An emergency stop button stands upright behind a mobile robot's deck. This part holds it above the lid of the electronics box. Sizes are from the button's axis and the lid's upper face.

- Button: for a 22 mm hole, its collar seated 32 mm above the lid. The nut beneath is 27 mm across flats and needs room for a spanner.
- Its contact blocks, 38 mm wide, hang 47 mm below the seat and pass through an opening in the lid, 46 x 24 mm.
- Lid: M4 threads 44 mm to the left and right.
- Another bracket begins 55 mm to one side; the lid ends 32 mm behind.
- A hand strikes straight down with up to 100 N.
- It must be plain at a glance that this is the emergency stop.
- 200 a year, indoors.

The contacts hang through the lid under the button, so the support has to straddle them. A hat shape does it: a flat top, two uprights 64 mm apart inside and two feet with 4.5 mm holes. The 64 mm leaves room for a spanner beside the nut, and the feet end 52 mm out, clear of the neighbour.

It is cut by laser from 2 mm 5052 and folded four times. The top is 44 mm long with a 22.3 mm hole, which leaves 21.7 mm of sheet beside it. Taken as a plain beam, 100 N x 64/4 = 1,600 N mm over 14.5 mm³ gives 110 MPa, against a yield of about 190; the uprights stiffen it further.

The small piece is tumbled to round its edges and powder-coated yellow, the usual ground for a red stop button.

The model, in CadQuery:

```python
"""Stop bracket, drawn in its place on the robot: x is the robot's left, y its rear, z up.

The origin is on the floor under the front axle; the button's axis is at x = 0, y = 392, and the lid's upper face at z = 221.
"""

import cadquery as cq

SIDES = (1, -1)  # left, right
CLEAR = {3: 3.4, 4: 4.5, 5: 5.5, 6: 6.6, 8: 9}
SHEET = 2
TOP_Z = 221
STOP_Y, STOP_Z, STOP_D = 392, TOP_Z + 32, 22
STOP_BRACKET = (64, 44, 20)  # width, length and foot
STOP_SCREWS = [(s * 44, STOP_Y) for s in SIDES]

width, length, foot = STOP_BRACKET
half, top = width / 2, STOP_Z - SHEET
end = half + foot
under = [(-end, TOP_Z), (-half, TOP_Z), (-half, top), (half, top), (half, TOP_Z), (end, TOP_Z)]
over = [
    (end, TOP_Z + SHEET),
    (half + SHEET, TOP_Z + SHEET),
    (half + SHEET, STOP_Z),
    (-half - SHEET, STOP_Z),
    (-half - SHEET, TOP_Z + SHEET),
    (-end, TOP_Z + SHEET),
]


def at_bend(edge):
    """Whether the edge lies away from the ends of the feet."""
    return abs(edge.Center().x) < end - 1


def outside(edge):
    """Whether the edge lies on the lowest or the highest face."""
    z = edge.Center().z
    return z < TOP_Z + 0.01 or z > STOP_Z - 0.01


bracket = (
    cq.Workplane("XZ", origin=(0, STOP_Y, 0))
    .polyline(under + over)
    .close()
    .extrude(length / 2, both=True)
)

# inside and outside of the bends
bracket = bracket.edges("|Y").filter(lambda e: at_bend(e) and not outside(e)).fillet(SHEET)
bracket = bracket.edges("|Y").filter(lambda e: at_bend(e) and outside(e)).fillet(2 * SHEET)

result = (
    bracket.copyWorkplane(cq.Workplane("XY", origin=(0, 0, STOP_Z)))
    .pushPoints([(0, STOP_Y)])
    .hole(STOP_D + 2 * 0.15)
    .pushPoints(STOP_SCREWS)
    .hole(CLEAR[4])
)
```
